This is the outer body of a motorcycle's twin-tube oil damper. It holds the oil reservoir and carries the spring's adjuster. Heights are from the rim of the base cap.

- Base cap: 41.5 mm outside, with a 38 mm socket 4 mm deep; the joint must be oil-tight.
- Inside: a 30 mm pressure tube, with oil and air around it.
- Rod guide: 35.9 mm, sealed by an O-ring in a 36 mm seat, from 177 to 183.5 mm. A 35.7 mm closing washer lies on it, up to 186.5 mm. Both must be held for life against 8.5 kN outwards.
- Two M42 x 1.5 adjuster rings work between 22 and 47.5 mm, under 8.5 kN. A sprung ring of 1.6 mm wire, 39.4 mm inside, stops them there. The rings go on from the guide end.
- A sleeve of 43 mm bore slides over the adjuster's zone.
- Reservoir pressure reaches 8 bar. Rain and road salt outside.
- 50,000 a year.

The tube must be welded, threaded and finally closed by forming, so I choose S355 pipe, turned and zinc plated.

The plain outside is 40 mm. The M42 thread stands above it, so the rings slide down freely to reach it. A 35.2 mm bore leaves a 2.6 mm reservoir gap around the pressure tube. At the base, a 37.94 mm spigot centres the cap and backs the weld.

The guide's seat opens to 36 mm from 174 mm up. Over the last 3 mm the outside drops to 39 mm, which leaves a 1.5 mm wall thin enough to roll over the closing washer. That wall carries 8,500 / 177 = 48 MPa. The rolled lip closes to a 30 mm hole. Its edge should be the O-ring's lead-in, 0.6 mm deep over 1.8 mm, but the taper is drawn on top, which is the tube's outside before rolling. That leaves a sharp 36 mm edge that can cut the O-ring as the guide goes in. The taper must move to the lip's underside, which is the inside before rolling.

The stop ring's groove is 39.4 mm across and starts at 47.5 mm. It leaves 2.1 mm of wall, at 8,500 / 246 = 35 MPa.

CAD program (CadQuery, mm):

```python
"""Outer tube. The rim is drawn rolled over; the O-ring's lead-in is drawn on its top and must move to its underside."""

import cadquery as cq

PRELOAD_RANGE = 10
EDGE = 0.5
LEAD_IN, LEAD_L = 0.6, 1.8  # 18 degrees, meant for the O-ring's way into the seat before the rim is rolled
RING_D = 29
CAP_D = 41.5
CAP_H = 20.5
CAP_SADDLE = 1.5
SOCKET_D, SOCKET_L, SOCKET_PLAY = 38, 4, 0.06  # the tube's spigot centres the cap and backs its weld
TUBE_D, TUBE_L, TUBE_TAPER, RIM_D, RIM_L = 40, 188, (2, 8), 39, 3
TUBE_BORE, SEAT_D, SEAT_L, RIM_T, RIM_HOLE, RIM_R = 35.2, 36, 14, 1.5, 30, 2  # guide's seat and rolled rim
BODY_THREAD = 42
THREAD_SPAN = (22, 53)
SNAP_GROOVE_D = 39.4
SNAP_GROOVE_W = 1.85
COLLAR_D = 64
COLLAR_T = 6
SLIPPER_T = 2
CAP_X = RING_D / 2 - CAP_SADDLE
TUBE_X = CAP_X + CAP_H
SPRING_X = 73
COLLAR_X = SPRING_X - SLIPPER_T - COLLAR_T
SNAP_X = COLLAR_X + COLLAR_T + PRELOAD_RANGE


def tube_wall(end, crest=BODY_THREAD):
    """The outer tube's wall as (radius, z): outside from the spigot to the end, inside from the guide's seat back."""
    r, spigot, (z0, z1), seam, seat = TUBE_D / 2, (SOCKET_D - SOCKET_PLAY) / 2, THREAD_SPAN, TUBE_L - RIM_L, TUBE_L - SEAT_L
    run = BODY_THREAD - TUBE_D
    outside = [(spigot - EDGE, EDGE - SOCKET_L), (spigot, 2 * EDGE - SOCKET_L), (spigot, 0), (CAP_D / 2, 0), (CAP_D / 2, TUBE_TAPER[0]),
               (r, TUBE_TAPER[1]), (r, z0 - run), (crest / 2, z0), (crest / 2, z1), (r, z1 + run), (r, seam - EDGE), (RIM_D / 2, seam), (RIM_D / 2, end)]
    return outside, [(SEAT_D / 2, seat), (TUBE_BORE / 2, seat - 1), (TUBE_BORE / 2, EDGE - SOCKET_L)]


def snap_groove():
    return (
        cq.Workplane("XY", origin=(0, 0, SNAP_X - TUBE_X))
        .circle(COLLAR_D / 2)
        .circle(SNAP_GROOVE_D / 2)
        .extrude(SNAP_GROOVE_W)
    )


outside, inside = tube_wall(TUBE_L)
hole, under = RIM_HOLE / 2, TUBE_L - RIM_T
rim = [(hole + LEAD_L, TUBE_L), (hole, TUBE_L - LEAD_IN), (hole, under), (SEAT_D / 2, under)]

tube = (
    cq.Workplane("XZ")
    .polyline(outside + rim + inside)
    .close()
    .revolve(360, (0, 0, 0), (0, 1, 0))
    .faces(">Z")
    .edges(cq.selectors.RadiusNthSelector(-1))
    .fillet(RIM_R)
    .cut(snap_groove())
)

result = tube
```
